- Two of these hold a 460 g battery pack up against the underside of a tray, whatever way the robot is turned. 8,000 a year.
- Datum: the tray's underside on its centre line; depths downward.
- The pack is a bundle of wrapped cells, each 19 mm across. Seen from the end, three have their centres 11.5 mm deep, at 0 and 18.4 mm either side. Two more lie 27.4 mm deep, 9.2 mm either side. Under one of the straps, one of these two is the protection board, in a sleeve of the same size.
- Between pack and tray lies a foam pad 3 mm thick, to be squeezed to 2 mm.
- M3 threads are in the tray, 33 mm either side. Rails or spacers 1.8 mm thick lie under the tray there, from 29.5 mm outward, and are to be clamped by the same screws.
- A tube of 44 mm radius surrounds everything; its axis lies 1.9 mm above the datum.
- Dry air.

The tube leaves only a few millimetres under the pack, so the strap has to be thin. I use 316 sheet, 0.91 mm thick and 14 mm wide, cut flat and formed over a mandrel.

Its line follows the bundle: flat under the two lower cells, up at 60° along each flank, then straight up past the outer cells. Each straight lies against the cells, and the 4 mm inside corners stand clear of them, so no bend digs into the wrapping. The cut edges lie on it too, and a burr on a sharp one could go through its 0.3 mm and short the cells through the steel. So before the strap is formed, its edges are deburred, and rounded to 0.2 mm on the side toward the cells. The lowest corners keep about 2 mm from the tube.

The feet turn outward 1.8 mm under the tray and lie on the rails or spacers. At that depth the strap also sets the pad's squeeze, so the screws can be tightened fully.

The pack's weight is 4.5 N, about 1.1 N for each foot. At the bend, 4.6 mm from the screw, that gives under 3 MPa. A knock of 10 g makes that just under 30 MPa. The squeezed pad's push comes on top.

CAD program (build123d, mm):

```python
"""Battery strap. The origin lies on the tray's underside, and z points down from it, so the strap is drawn upside down."""

import math
from build123d import *

SIDES = (1, -1)


def sin(degrees):
    return math.sin(math.radians(degrees))


def cos(degrees):
    return math.cos(math.radians(degrees))


def tan(degrees):
    return math.tan(math.radians(degrees))


def both(*points):
    """Each point, and its twin across the centre plane."""
    return [(side * x, *rest) for x, *rest in points for side in SIDES]


DRAFT = 0.75
M3_CLEAR = 3.4
TRAY_W = 76
CELL_D = 18.4
PACK_WRAP = 0.3
RAIL_T = 1.8
STRAP_T = 0.91
STRAP_W = 14
STRAP_SCREW_X = 33
STRAP_EDGE_R = 0.2  # on the side toward the cells; all edges are deburred before the strap is formed


def outline(corners):
    """A flat face through its corners: (x, y), or (x, y, radius) where the corner is rounded."""
    if sum(a[0] * b[1] - a[1] * b[0] for a, b in zip(corners, corners[1:] + corners[:1])) < 0:
        corners = corners[::-1]
    points, spans = [Vector(*c[:2]) for c in corners], []
    for k, (corner, point) in enumerate(zip(corners, points)):
        back, on = (points[k - 1] - point).normalized(), (points[(k + 1) % len(points)] - point).normalized()
        radius, half = corner[2] if len(corner) > 2 else 0, back.get_angle(on) / 2
        spans.append([point + back * radius / tan(half), point + (back + on).normalized() * (radius / sin(half) - radius), point + on * radius / tan(half)] if radius else [point])
    edges = []
    for span, following in zip(spans, spans[1:] + spans[:1]):
        if len(span) == 3:
            edges.append(Edge.make_three_point_arc(*span))
        if (span[-1] - following[0]).length > 1e-6:
            edges.append(Edge.make_line(span[-1], following[0]))
    return Face(Wire(edges))


def peg(at, d, start, end, draft=DRAFT):
    """An upright round of diameter d at height start, which widens by the draft toward end."""
    plane, length = Plane((*at, start), z_dir=(0, 0, end - start)), abs(end - start)
    return Solid.make_cone(d / 2, d / 2 + length * tan(draft), length, plane) if draft else Solid.make_cylinder(d / 2, length, plane)


def turns(line):
    """The angle by which a line of (x, z, inside radius) points turns to the left at each corner."""
    ways = [Vector(b[0] - a[0], b[1] - a[1]) for a, b in zip(line, line[1:])]
    return [math.degrees(math.atan2(a.cross(b).Z, a.dot(b))) for a, b in zip(ways, ways[1:])]


PACK_R = CELL_D / 2 + PACK_WRAP
PACK_GAP = 2
CELL_PLACES = [(k * CELL_D, PACK_GAP + PACK_R) for k in (-1, 0, 1)] + [(k * CELL_D / 2, PACK_GAP + PACK_R + CELL_D * sin(60)) for k in (-1, 1)]
STRAP_HALF = [(CELL_D / 2 + PACK_R * tan(30), CELL_PLACES[-1][1] + PACK_R, 4), (CELL_D + PACK_R, CELL_PLACES[0][1] + PACK_R * tan(15), 4), (CELL_D + PACK_R, RAIL_T, STRAP_T), (TRAY_W / 2, RAIL_T, 0)]
STRAP_LINE = [(-x, z, r) for x, z, r in reversed(STRAP_HALF)] + STRAP_HALF
STRAP_HOLES = both((STRAP_SCREW_X, RAIL_T, M3_CLEAR))
line = STRAP_LINE
width = STRAP_W
holes = STRAP_HOLES

under, over = [], []
for k, ((x, z, radius), turn) in enumerate(zip(line, [0, *turns(line), 0])):
    a, b = line[max(k - 1, 0)], line[max(k, 1)]
    up = Vector(b[0] - a[0], b[1] - a[1]).normalized().rotate(Axis.Z, 90 + turn / 2) * STRAP_T / cos(turn / 2)
    under.append((x, z, radius + STRAP_T * (turn > 0)))
    over.append((x + up.X, z + up.Y, radius + STRAP_T * (turn < 0)))
with BuildPart() as strip:
    extrude(Plane.XZ * outline(under + over[::-1]), width / 2, both=True)
    add([peg((x, 0), d, z, z + STRAP_T, 0) for x, z, d in holes], mode=Mode.SUBTRACT)
    fillet(strip.edges().filter_by(Axis.X).group_by(Axis.Z)[-2], STRAP_EDGE_R)  # from the flat under the lower cells it runs on through the bends to both feet

result = strip.part
```
